Seal wanted between a cable receptacle and the cast box it is screwed to, on a servo motor used indoors where water may drip. Two a motor, 24,000 a year.

All positions are from the receptacle's axis:
- The receptacle's flange is 30.6 mm square.
- Its tail, 21 mm in diameter, passes through a 22.6 mm opening in the box.
- Four screws stand on a 24.6 mm square. Round each, the box has a metal collar, 5.6 mm in diameter and 0.8 mm high. The flange must rest on these collars, so that its screws, which carry the earth, stay tight.
- The gap to seal is therefore 0.8 mm.
- The screws are small thread-forming ones in aluminium, so the seal must not need much force.

The collars set the gap, so thickness sets the squeeze: 1 mm of soft nitrile in 0.8 mm is pressed 20%, and the flange still lands on the collars. It is cut from sheet on a steel-rule die.

Holes round the collars would not work. With 0.3 mm of clearance each would reach 12.3 + 3.1 = 15.4 mm from the axis, past the flange's edge at 15.3 mm. So the four corners are cut away instead, 9.2 mm from the centre lines, with a 3 mm radius inside each notch. This clears the collars by 0.3 mm and leaves the screws outside the seal, so their holes need no sealing.

The middle hole is 22 mm, 0.5 mm clear of the tail all round. The narrowest land, between hole and notch, is 3.3 mm wide, and at the middle of each side it is 4.3 mm.

The model, in build123d:

```python
"""Receptacle gasket."""

from build123d import *

SHELL_HOLE = 22
SHELL_FLANGE = 30.6
SHELL_GASKET_T = 1
SHELL_GASKET_NOTCH = 9.2


def outline(corners, plane=Plane.XY):
    """A closed sketch through corners (x, y) or (x, y, radius)."""
    with BuildSketch(plane) as sketch:
        with BuildLine():
            Polyline([corner[:2] for corner in corners], close=True)
        make_face()
        for x, y, radius in (corner for corner in corners if len(corner) == 3):
            fillet(sketch.vertices().sort_by_distance((x, y, 0))[0], radius)
    return sketch.sketch


def both_sides(corners):
    """The corners of a right half, followed by those of the left."""
    return corners + [(-x, *rest) for x, *rest in reversed(corners)]


def receptacle_gasket_corners():
    """Notched round the four collars, so that the screws stand outside the seal."""
    edge, notch = SHELL_FLANGE / 2, SHELL_GASKET_NOTCH
    return both_sides([(notch, -edge, 0.5), (notch, -notch, 3), (edge, -notch, 0.5), (edge, notch, 0.5), (notch, notch, 3), (notch, edge, 0.5)])


with BuildPart() as gasket:
    extrude(outline(receptacle_gasket_corners()), amount=SHELL_GASKET_T, dir=(0, 0, 1))
    Hole(SHELL_HOLE / 2)

result = gasket.part
```
